Behind a line of rollers runs a rail that stops any bar thrown off to the rear. Design the upright that holds it.

1. It stands on a steel floor plate, its front against a beam wall 203 mm high. It is welded to both.
2. Rails of 100 x 100 mm join it on the left and right. Their centreline is 310 mm above the floor plate, and their backs should be flush with the upright.
3. A 5 mm cap closes the top at 575 mm above the plate. On the last upright it carries a light beacon.
4. Two cables of up to 6 mm pass through the last two of a line's four uprights from left to right, 110 mm above the plate, in grommets for a 20 mm hole. In the last upright, one turns up inside to the beacon.
5. A thrown bar may strike the rail with 1.5 kN.
6. Uprights stand 400 mm apart. We need 320 a year.

Cables inside and a knock from the front both point to a closed hollow section. I use S235 tube, 120 mm along the line and 100 mm deep, with a 4 mm wall. The 100 mm depth matches the rails, so the back is flush.

If the beam wall gave no help, 1.5 kN at 310 mm would bend the foot with 465 N m. With a section modulus of 52,600 mm3 that is 8.8 MPa, so stiffness and weld area are ample.

The tube is sawn square to 570 mm, and the 5 mm cap brings it to 575 mm. One 20 mm hole is drilled through both side walls, 110 mm from the foot, for the grommets. Every upright gets the hole, so there is only one version to saw, drill and stock.

The part in CadQuery (millimetres):

```python
"""Post, drawn lying down: x runs up from the foot at x = -285, z along the line of uprights. The origin is the tube's middle."""

import cadquery as cq

STAND_TOP = 575
DOVETAIL_H = 30
SLIDE_PAD_T = 12
WAY_SKIM = 2
WAY_Z = STAND_TOP + SLIDE_PAD_T + DOVETAIL_H
FLOOR_T = 15
FLOOR_TOP = WAY_Z - WAY_SKIM + FLOOR_T
POST_W = 120
POST_D = 100
POST_WALL = 4
POST_TOP = 1205
POST_CAP_T = 5
POST_L = POST_TOP - POST_CAP_T - FLOOR_TOP
BOX_Z = 740
POST_WAY = 20


def tube(w, h, wall, length):
    """Rectangular hollow section, w along y and h along z."""
    bore = (
        cq.Workplane("XY")
        .box(length, w - 2 * wall, h - 2 * wall)
        .edges("|X")
        .fillet(wall)
    )
    return cq.Workplane("XY").box(length, w, h).edges("|X").fillet(2 * wall).cut(bore)


post = (
    tube(POST_D, POST_W, POST_WALL, POST_L)
    .faces(">Z")
    .workplane(origin=(BOX_Z - FLOOR_TOP - POST_L / 2, 0, POST_W / 2))
    .hole(POST_WAY)  # cable way
)

result = post
```
